To check its own span, the balance lowers a weight with a fork that rests on a cam. I need that cam. Measure along the motor's shaft from its mounting face, and radially from the shaft's axis.

The shaft is 3 mm across, 2.5 mm over its flat, and ends at 10 mm. Screw heads in front of the motor reach 2.8 mm. The fork's flat steel web rides on top of the cam. It must lie 10.8 mm above the axis when the weight is parked and 9.2 mm above it half a turn later. The motor stops at these two points, where the load must not be able to turn it back. The web presses with 9.3 N, and there is no lubricant.

A slotted light sensor must tell the two positions apart. Its face is at 10.8 mm and its slot, 3.5 mm wide and 6 mm deep, is centred 7 mm below the axis. The bracket's floor is 12.5 mm below the axis. 3,000 a year, for use at 10 to 30 °C.

A round eccentric gives the two heights: 20 mm across and set 0.8 mm off the shaft, it stands at 10.8 and 9.2 mm. At both points the web's load passes within 0.1 mm of the shaft's axis, too close to turn it. In between, the torque from the load is at most 9.3 x 0.8 = 7.4 N mm, plus friction.

Acetal slides on steel without grease, and moulding forms cam, hub and sensor vane in one piece. The disc is 6 mm wide and hollowed from the motor's side. That leaves a rim and floor of 2 mm and a hub wall of about 1.8 mm, so it cools evenly.

The D-shaped bore is 0.08 mm smaller than the shaft and is pressed on. The flat fixes the angle.

On the far face stands a half ring, 5 mm high and about 1 mm thick, centred on the shaft. It runs from one dead centre to the other, so the sensor's signal changes exactly where the motor must stop. It ends 2 mm short of the slot's floor.

The model, in FreeCAD:

```python
"""Cam. An eccentric, with a half ring that shades the cam sensor from one dead centre to the other.

The origin is on the shaft's axis, in the cam's face toward the motor, 3.8 mm from the motor's mounting face.
Z points away from the motor, and Y points up when the weight is parked.
"""

from math import radians, sqrt, tan
import FreeCAD as App
import Part
from FreeCAD import Vector

UP = Vector(0, 0, 1)
DOWN = Vector(0, 0, -1)
CAM_D = 20
CAM_W = 6
THROW = 0.8
VANE_R = 7.4


def pegs(places, d, z0, z1, draft=2):
    """Bosses or cored holes from z0 to their tips at z1, where they are d across."""
    h = abs(z1 - z0)
    way = UP if z1 > z0 else DOWN
    return [Part.makeCone(d / 2 + h * tan(radians(draft)), d / 2, h, Vector(x, y, z0), way) for x, y in places]


def shaft_section(d):
    """The D section of shaft or bore: d across, and 0.5 less over its flat."""
    flat = d / 2 - 0.5
    half = sqrt((d / 2) ** 2 - flat ** 2)
    left, right = Vector(-half, flat, 0), Vector(half, flat, 0)
    arc = Part.Arc(left, Vector(0, -d / 2, 0), right).toShape()
    return Part.Face(Part.Wire([arc, Part.LineSegment(right, left).toShape()]))


part = Part.makeCylinder(CAM_D / 2, CAM_W, Vector(0, THROW, 0))
part = part.cut(pegs([(0, THROW)], CAM_D - 4, 0, CAM_W - 2, 1))
part = part.fuse(pegs([(0, 0)], 6.6, CAM_W - 2, 0, 1)).removeSplitter()
part = part.cut(shaft_section(2.92).extrude(UP * CAM_W))

profile = [(VANE_R - 0.6, CAM_W), (VANE_R + 0.6, CAM_W), (VANE_R + 0.5, CAM_W + 5), (VANE_R - 0.5, CAM_W + 5)]
points = [Vector(0, -r, z) for r, z in profile]
vane = Part.Face(Part.makePolygon(points + points[:1])).revolve(Vector(0, 0, 0), UP, 180)

result = part.fuse(vane).removeSplitter()
Part.show(result)
```
